At about 90 °C, this part carries and insulates the brush gear round a 24 V motor's 55 mm commutator; 12,000 are needed a year. From the axis, with x along a brush and all but the tie repeated at 180°, it takes a brass holder (x 30 to 48, y -26 to 16, 3.1 mm holes at x 39, y ±11), open underneath, where the brush slides, and a 6 mm wide spring whose 7.2 x 3.2 mm inner loop, long along y, lies at x 46.1, y 21, 5.2 mm above the holder's seat, and twists with 78 N mm. Four M4-tapped pillars on a 112 mm circle, 45° off x, end 4 mm behind that seat; 5 mm bolts pass at 58.5 mm radius, 112°, leads pass at x 52, y -20, one is tied at 42 mm radius, 110°, and the housing leaves 62 mm radius.

Live brass at 90 °C calls for a stiff insulator, and the springs need posts that can be staked. The plate is injection moulded in PPS with 40 % glass, a thermoplastic that meets both.

The 4 mm between pillars and holders sets its thickness. Its flat front closes the open side of each brush guide. The 59 mm bore clears the commutator by 2 mm all round. At 122 mm outside, it fully supports a 9 mm washer at each pillar, which reaches 60.5 mm from the axis, and stays 1 mm inside the housing's limit.

Each spring post is 7.2 x 3.2 mm, because its loop would turn on a round one. A head 1.1 mm thick is staked over the spring. The boss that lifts the post to 5.2 mm is cored from behind, leaving about 2 mm of plastic instead of a thick lump that would sink.

Notches 9 mm wide clear the bolts by 2 mm a side. Two more, 11 mm wide, pass the leads, and a pair of 3.5 mm holes takes the tie.

CAD program (build123d, mm):

```python
"""Brush plate."""

from build123d import *

BOLT_R = 58.5
BOLT_ANGLES = (112, 292)
PILLAR_CIRCLE = 112
PLATE_T = 4
PLATE_D, PLATE_BORE = 122, 59
RIVET_AT = (39, 11)
POST_AT = (46.1, 21)
POST_SIZE = (7.2, 3.2)
SPRING_SEAT = 5.2
SPRING_W = 6
LEAD_NOTCH = (56, -20)
TIE_R = 42
TIE_ANGLE = 110


def bolt_places(z):
    return [Rot(0, 0, angle) * Pos(BOLT_R, 0, z) for angle in BOLT_ANGLES]


staked = True

with BuildPart() as plate:
    with BuildSketch():
        Circle(PLATE_D / 2)
        Circle(PLATE_BORE / 2, mode=Mode.SUBTRACT)
        with Locations(*bolt_places(0)), Locations((3, 0)):
            SlotCenterToCenter(6, 9, mode=Mode.SUBTRACT)
        with PolarLocations(0, 2), Locations(LEAD_NOTCH):
            RectangleRounded(14, 11, 3, mode=Mode.SUBTRACT)
        with PolarLocations(PILLAR_CIRCLE / 2, 4, 45):
            Circle(2.25, mode=Mode.SUBTRACT)
        with PolarLocations(TIE_R, 1, TIE_ANGLE), GridLocations(6, 0, 2, 1):
            Circle(1.75, mode=Mode.SUBTRACT)  # for the long lead's tie
    extrude(amount=-PLATE_T, taper=1)
    with PolarLocations(0, 2), Locations(RIVET_AT, (RIVET_AT[0], -RIVET_AT[1])):
        Hole(1.55)
    with BuildSketch():
        with PolarLocations(0, 2), Locations(POST_AT):
            Circle(4.5)
    extrude(amount=SPRING_SEAT, taper=2)
    with BuildSketch(Plane.XY.offset(-PLATE_T)):
        with PolarLocations(0, 2), Locations(POST_AT):
            Circle(2.5)
    extrude(amount=PLATE_T + SPRING_SEAT - 2, taper=2, mode=Mode.SUBTRACT)
    with BuildSketch(Plane.XY.offset(SPRING_SEAT)):
        with PolarLocations(0, 2), Locations(POST_AT):
            SlotOverall(*POST_SIZE, rotation=90)  # the spring's inner loop lies round it
    extrude(amount=SPRING_W if staked else SPRING_W + 2.4, taper=0.5)
    if staked:
        with BuildSketch(Plane.XY.offset(SPRING_SEAT + SPRING_W)):
            with PolarLocations(0, 2), Locations(POST_AT):
                SlotOverall(POST_SIZE[0] + 2, POST_SIZE[1] + 2, rotation=90)  # the head, staked hot over the spring
        extrude(amount=1.1)

result = plate.part
```
